This plate is the lower half of a six-rotor drone's hub. It holds the rotor tubes from below and carries what hangs under the body. Twenty are needed a year.

Positions are from its centre, with the first tube at 0 degrees:

- Six tubes, 60 degrees apart, each in two collars at radii 52 and 82 mm. Each collar has M3 bolts 10.5 mm either side of the tube and 2.2 mm locating pegs 5.2 mm either side.
- A rotor lifts with 23 N at radius 320 mm.
- M3 pillars below at (±12, 57), (0, 82) and at radius 82, 210 and 330 degrees. The one at (0, 82) may pull with 250 N.
- A battery socket's block: M3 at (±18.5, 82).
- A circuit board above: M3 at (±18, ±10.5).
- The body shell screws on from below with M3 at radius 82, at 30, 150 and 270 degrees. No nut can be held there.
- Leads pass down between the tubes near radius 66.
- The shell is 187 mm across inside.

The plate has to tie six bending moments together and place many holes accurately. Thrust loads the inner collar with 23 × 238 / 30 = 182 N and the outer one with 205 N, so I want metal under the bolts. A flat piece of 2 mm 6061-T6, laser-cut and anodised, needs no tooling and gets every hole in one setting.

It is 180 mm across, which leaves 3.5 mm to the shell all round. The bolt holes are 3.4 mm. The peg holes are 2.5 mm, close enough to stand each arm in place before clamping. The shell's three screws enter clinch nuts pressed into 4.2 mm holes, so nobody has to hold a nut inside.

Windows of 17 × 24 mm pass the leads at five of the six gaps. The sixth, at 90 degrees, stays solid because a window there would leave only 0.7 mm of metal beside the pillar holes at (±12, 57). Slots under the tubes and a 30 mm centre hole save weight.

CAD program (CadQuery, mm):

```python
"""Lower plate."""

import math
import cadquery as cq

ROTORS = 6
M3_CLEAR = 3.4
SHELL_ANGLES = (30, 150, 270)  # the body shell's screws
PLATE_R = 90
PLATE_T = 2
CLAMP_RADII = (52, 82)
CLAMP_BOLT_Y = 10.5
CLAMP_PEG_Y = 5.2
CLAMP_PEG_HOLE = 2.5
PILLAR_R = 82
WINDOW_R, WINDOW = 66.5, (17, 24, 4)  # cable ways between the tubes
SLOT = (14, 16, 3)  # lightening slots under the tubes
POWER_BOARD_HOLES = (36, 21)
LOWER_BORE = 30
CLINCH_HOLE = 4.2
SOCKET_BOLTS = 37
HANGER_Y = 70
HANGER_SCREWS = [(-12, -13), (12, -13), (0, PILLAR_R - HANGER_Y)]


def polar(r, angle):
    return r * math.cos(math.radians(angle)), r * math.sin(math.radians(angle))


def corners(length, width):
    return [(i * length / 2, j * width / 2) for i in (-1, 1) for j in (-1, 1)]


def clamp_holes(offset):
    places = []
    for a in TUBE_ANGLES:
        c, s = polar(1, a)
        places += [(r * c - y * s, r * s + y * c) for r in CLAMP_RADII for y in (-offset, offset)]
    return places


TUBE_ANGLES = [360 / ROTORS * k for k in range(ROTORS)]
CLAMP_BOLTS = clamp_holes(CLAMP_BOLT_Y)
CLAMP_PEGS = clamp_holes(CLAMP_PEG_Y)
BLOCK_BOLTS = [(s * SOCKET_BOLTS / 2, PILLAR_R) for s in (-1, 1)]
BOARD_BOLTS = corners(*POWER_BOARD_HOLES)
SHELL_SCREWS = [polar(PILLAR_R, a) for a in SHELL_ANGLES]
HANGER_PILLARS = [(x, y + HANGER_Y) for x, y in HANGER_SCREWS]
COVER_PILLARS = [polar(PILLAR_R, a) for a in (210, 330)]
holes = [(M3_CLEAR, HANGER_PILLARS + COVER_PILLARS + BOARD_BOLTS), (CLAMP_PEG_HOLE, CLAMP_PEGS)]

# a window between each pair of tubes, except at 90 degrees
step = 360 / ROTORS
windows = (
    cq.Workplane("XY")
    .polarArray(WINDOW_R, 90 + step, 360 - 2 * step, ROTORS - 1)
    .rect(*WINDOW[:2])
    .extrude(PLATE_T)
    .edges("|Z")
    .fillet(WINDOW[2])
)
slots = (
    cq.Workplane("XY")
    .polarArray(sum(CLAMP_RADII) / 2, 0, 360, ROTORS)
    .rect(*SLOT[:2])
    .extrude(PLATE_T)
    .edges("|Z")
    .fillet(SLOT[2])
)

plate = (
    cq.Workplane("XY")
    .circle(PLATE_R)
    .circle(LOWER_BORE / 2)
    .extrude(PLATE_T)
    .cut(windows)
    .cut(slots)
)
for d, places in [(M3_CLEAR, CLAMP_BOLTS), (M3_CLEAR, BLOCK_BOLTS), (CLINCH_HOLE, SHELL_SCREWS), *holes]:
    plate = plate.pushPoints(places).circle(d / 2).cutThruAll()

result = plate
```
